Our drone's outrunner motor needs a shaft to hold its spinning bell in two ball bearings. The bell drives the propeller hub through its own screws, so the shaft transmits no drive torque. It does carry the lift: 260 N upward at most, at up to 4,000 rpm.

Datum is the bell's top face, with distances downward:
- Bell: bore 15.00 mm, from 0 to 9 mm.
- Upper 6001 bearing: 14 to 22 mm; lower one: 34 to 42 mm. Both have 12 mm bores, with a loose spacer between the inner rings.
- An M5 screw with a 15 mm washer comes from below and must clamp both inner rings.
- Above the datum, the hub plate is centred by an 18.06 mm hole, 8 mm deep.

Air with spray mist is drawn through the motor. The yearly need is 8,000.

The lift pulls the bell upward, so the shaft gets a head above it: 18 mm across and 3 mm high. The same head centres the hub plate, with 0.06 mm of play.

Below the head, a 15.04 mm seat presses into the bell. It ends in a short taper that leads it in, and the step down to the journal rests on the upper inner ring. The journal is 12.01 mm, a light press in both rings.

The shaft stops 0.3 mm short of the lower ring's underside. The washer therefore bears on the ring and not on the shaft, and the screw clamps rings and spacer against the step. The M5 thread is 11 mm deep.

Stress is moderate. The lift alone is slight: 260 N over the 94 mm² left round the thread is under 3 MPa. Bending counts for more, since the lift strays from the axis in forward flight. I allow 30 mm: 7.8 N·m on the journal's section modulus of 170 mm³ gives 46 MPa at the step. The screw's pull, about 3.5 kN at 3.5 N·m, adds 31 MPa there. With the lift that makes about 80 MPa, a third of the 240 MPa or so at which 303 yields. But the shaft turns under the bending, which therefore reverses at every turn, so fatigue decides. The corner at the step is drawn sharp; the tool must leave a radius of 0.2 mm there, which the ring's chamfer clears. Such a corner raises the 46 MPa about 2.5 times, to 115 MPa. Turned 303 endures some 180 MPa of reversing stress on top of the steady pull, a margin of about 1.5. So I choose 303 stainless for easy turning in one chucking, and passivate it against the mist.

CAD program (build123d, mm):

```python
"""Motor shaft. z points up, and the bell's top face, the brief's datum, lies at z = 93."""

from build123d import *

BEARING_BORE = 12
BEARING_W = 8
BEARING_ZS = (51, 71)
SHAFT_END = BEARING_ZS[0] + 0.3
BELL_TOP = 93
JOURNAL_D, SHAFT_SEAT, SHAFT_HEAD = BEARING_BORE + 0.01, 15, 18  # the journal is 12 m5
CUT = Mode.SUBTRACT
Z = Vector(0, 0, 1)


def polygon(points, mode=Mode.ADD):
    clockwise = sum(a[0] * b[1] - a[1] * b[0] for a, b in zip(points, [*points[1:], points[0]])) < 0
    Polygon(*(points[::-1] if clockwise else points), align=None, mode=mode)


def turned(profile, at=(0, 0, 0), along=Z, mode=Mode.ADD):
    """A profile of (radius, height), revolved."""
    with BuildPart() as feature:
        with BuildSketch(Plane.XZ):
            polygon(profile)
        revolve(axis=Axis.Z)
    add(Plane(Vector(at), z_dir=along).location * feature.part, mode=mode)


def blind_hole(at, along, d, thread, core, depth):
    """A tapped hole that ends in the drill's point."""
    turned([(0, 0), (d / 2, 0), (d / 2, thread), (core / 2, thread), (core / 2, depth - 0.3 * core), (0, depth)], at, along, CUT)


SHAFT_PROFILE = [  # radius and height, from the lower end up to the head
    (JOURNAL_D / 2 - 0.5, SHAFT_END), (JOURNAL_D / 2, SHAFT_END + 0.5), (JOURNAL_D / 2, BEARING_ZS[1] + BEARING_W),
    (SHAFT_SEAT / 2 - 0.3, BEARING_ZS[1] + BEARING_W), (SHAFT_SEAT / 2 + 0.02, BEARING_ZS[1] + BEARING_W + 1), (SHAFT_SEAT / 2 + 0.02, BELL_TOP),
    (SHAFT_HEAD / 2, BELL_TOP), (SHAFT_HEAD / 2, BELL_TOP + 3)]
SHAFT_HOLE = (5, 11, 4.2, 15)

with BuildPart() as shaft:
    turned([(0, SHAFT_END), *SHAFT_PROFILE, (0, SHAFT_PROFILE[-1][1])])
    blind_hole((0, 0, SHAFT_END), Z, *SHAFT_HOLE)

result = shaft.part
```
